A wire pushrod hooks into this lever, which turns on the output of a model-aircraft servo. Datum: output axis and the shaft's end face, z = 0, z up, mm.

- Shaft: Ø4.35 spline, 45 teeth 0.2 deep, reaching down to z = −3.9, where the fixed housing begins. It has a Ø1.6 pilot for a 2 mm tapping screw.
- Fitted and removed by hand, in steps of 10° or less.
- Rod: 1 mm wire, positions from 6.4 to 17.4 from the axis, at most 2.5 apart.
- Stall load, square to the lever: 7.2 N at 17.4, or 19.7 N at 6.4 (126 mN·m).
- Nothing above z = 3.5, screw head included.
- Outdoor use in humid air; 200,000 a year.

The outermost rod position bends the lever most. Beside the hub the moment is 7.2 × 14.25 = 103 N·mm, and a blade 1.3 mm thick and 4.7 mm wide there sees about 22 MPa. Moist PA6 yields near 45 MPa, so a plain nylon moulding does. The blade tapers toward the tip, where the moment falls.

Six holes of 1.1 mm, 2.2 mm apart, cover the range. The socket copies the 45 teeth, which gives 8° steps. It is 2.2 mm deep and 0.05 mm tight, so a thumb can push it on. The teeth carry the torque: 126 / 2.08 = 61 N shared by 45 teeth.

The hub is 6.3 mm across, which leaves a 1 mm wall round the socket, and it ends 1.7 mm above the housing. On top, a 0.9 mm web takes the screw's clamping, and a recess 0.5 mm deep partly sinks its head. Without the screw only the light press fit holds the arm.

The part in CadQuery (millimetres):

```python
"""Arm. Here z = 0 is the hub's underside, 2.2 mm below the shaft's end face."""

import math
import cadquery as cq

EDGE_R = 0.1
SPLINE_D, SPLINE_TEETH, SPLINE_DEPTH = 4.35, 45, 0.2
HUB_D = 6.3
HUB_H = 3.6
HUB_R = 0.4
BLADE_T, BLADE_ROOT, BLADE_TIP, BLADE_R = 1.3, 5, 3.2, 0.35
LINK_HOLES, LINK_D, LINK_FIRST, LINK_PITCH = 6, 1.1, 6.4, 2.2
RECESS_D, RECESS_H, WEB_T, ARM_SCREW_D = 3.6, 0.5, 0.9, 2.1
SPLINE_GRIP = 0.05  # a thumb's push; the teeth carry the torque
REACH = LINK_FIRST + (LINK_HOLES - 1) * LINK_PITCH
SOCKET_H = HUB_H - RECESS_H - WEB_T


def polar(radius, degrees):
    return radius * math.cos(math.radians(degrees)), radius * math.sin(math.radians(degrees))


def spline_outline(diameter):
    step, tip, root = 360 / SPLINE_TEETH, diameter / 2, diameter / 2 - SPLINE_DEPTH
    corners = ((root, -0.4), (tip, -0.1), (tip, 0.1), (root, 0.4))
    return [polar(r, (k + part) * step) for k in range(SPLINE_TEETH) for r, part in corners]


blade_plane = cq.Workplane("XY", origin=(0, 0, HUB_H - BLADE_T))
blade = (
    blade_plane.moveTo(REACH, BLADE_TIP / 2)
    .lineTo(0, BLADE_ROOT / 2)
    .lineTo(0, -BLADE_ROOT / 2)
    .lineTo(REACH, -BLADE_TIP / 2)
    .tangentArcPoint((REACH, BLADE_TIP / 2), relative=False)
    .close()
    .extrude(BLADE_T)
    .union(blade_plane.circle(HUB_D / 2).extrude(BLADE_T))
    .edges("|Z")
    .edges("<X")
    .fillet(1.5)
)

arm = (
    cq.Workplane("XY")
    .circle(HUB_D / 2)
    .extrude(HUB_H - BLADE_T)
    .faces("<Z")
    .edges()
    .fillet(HUB_R)
    .union(blade)
    .faces(">Z")
    .edges()
    .fillet(BLADE_R)
    .faces(">Z")
    .workplane(origin=(0, 0, HUB_H))
    .pushPoints([(LINK_FIRST + k * LINK_PITCH, 0) for k in range(LINK_HOLES)])
    .hole(LINK_D)
)

# Splined socket with a lead-in
socket = cq.Workplane("XY").polyline(spline_outline(SPLINE_D - SPLINE_GRIP)).close().extrude(SOCKET_H)

# Lead-in, screw hole and screw head recess
bore = (
    cq.Workplane("XZ")
    .polyline([
        (0, 0),
        (SPLINE_D / 2 + 0.1, 0),
        (SPLINE_D / 2 - 0.25, 0.35),
        (ARM_SCREW_D / 2, 0.35),
        (ARM_SCREW_D / 2, HUB_H - RECESS_H - EDGE_R),
        (ARM_SCREW_D / 2 + EDGE_R, HUB_H - RECESS_H),
        (RECESS_D / 2 - 0.15, HUB_H - RECESS_H),
        (RECESS_D / 2, HUB_H),
        (0, HUB_H),
    ])
    .close()
    .revolve(360, (0, 0), (0, 1))
)

result = arm.cut(socket).cut(bore)
```
